- Needed: 10 a year, two in each hanging articulated robot.
- The piece joins a soft hose link to the flat metal tongue on the front of the next frame.
- Datum: the tongue's front face, on the link's axis.
- Tongue: 2 mm thick, with a 3.4 mm hole on the axis; a screw can come through from behind.
- Hose: clear vinyl, 6.35 mm bore, 9.5 mm outside. It arrives along the axis, ends 1 mm from the datum and can be warmed to go on. A cable tie will clamp it 12 mm from the datum.
- The servo's horn ends inside the same hose, 22 mm from the datum. At least 5 mm of hose between the two must stay free to bend.
- Load: up to 0.6 N m of bending from the hose. Dry, indoors.

The hose has to grip by stretch, so the piece is a round peg of 7 mm, a tenth over the 6.35 mm bore, knurled behind its tip where the tie clamps. A 0.7 mm chamfer at the tip starts the warmed hose. The knurl runs 6 mm back from the chamfer, from 15.3 to 9.3 mm off the datum, so it lies under the tie at 12 mm. The clamped hose beds into its 22 straight grooves, 0.3 mm deep, and can't turn; on a smooth peg only friction would hold it. They are cut, not rolled, so the peg stays 7 mm across.

Length is a trade between grip and free hose. At 16 mm the peg leaves 6 mm to the horn's tip, and the hose sits on it for 15 mm, with the tie 4 mm behind the tip.

It is turned from 6061-T6 bar: round, light and easy to tap. The foot is tapped M3, 8 mm deep in a 10 mm hole, for a screw through the tongue; that leaves the tip solid. Around the thread the section is a 7 mm ring with a 3 mm bore, whose modulus is 32 mm³. So 0.6 N m gives 600 / 32 = 19 MPa, and at most 600 / 25 = 24 MPa where the knurl's 6.4 mm root lies over the end of the 2.5 mm drilling, far below yield. The flat foot, drawn against the tongue, keeps the peg square.

CAD program (CadQuery, mm):

```python
"""Spigot 16. Its foot stands on z = 0."""

import cadquery as cq

SPIGOT_D = 7
SPIGOT_CHAMFER = 0.7
SPIGOT_KNURL = 6  # from the chamfer back, under the cable tie
KNURL_GROOVES = 22  # 1 mm pitch
KNURL_DEEP = 0.3
SPIGOT_THREAD = 8
SPIGOT_DRILLED = 10
length = 16

spigot = cq.Workplane("XY").circle(SPIGOT_D / 2).extrude(length).faces(">Z").edges().chamfer(SPIGOT_CHAMFER)

# straight 90 degree grooves, cut; they run out through the chamfer
grooves = (
    cq.Workplane("XY", origin=(0, 0, length - SPIGOT_CHAMFER - SPIGOT_KNURL))
    .polarArray(SPIGOT_D / 2, 0, 360, KNURL_GROOVES)
    .polygon(4, 2 * KNURL_DEEP)
    .extrude(SPIGOT_KNURL + SPIGOT_CHAMFER)
)
spigot = spigot.cut(grooves)

spigot = spigot.faces("<Z").workplane(origin=(0, 0, 0)).cboreHole(2.5, 3, SPIGOT_THREAD, SPIGOT_DRILLED)  # tapped M3

result = spigot
```
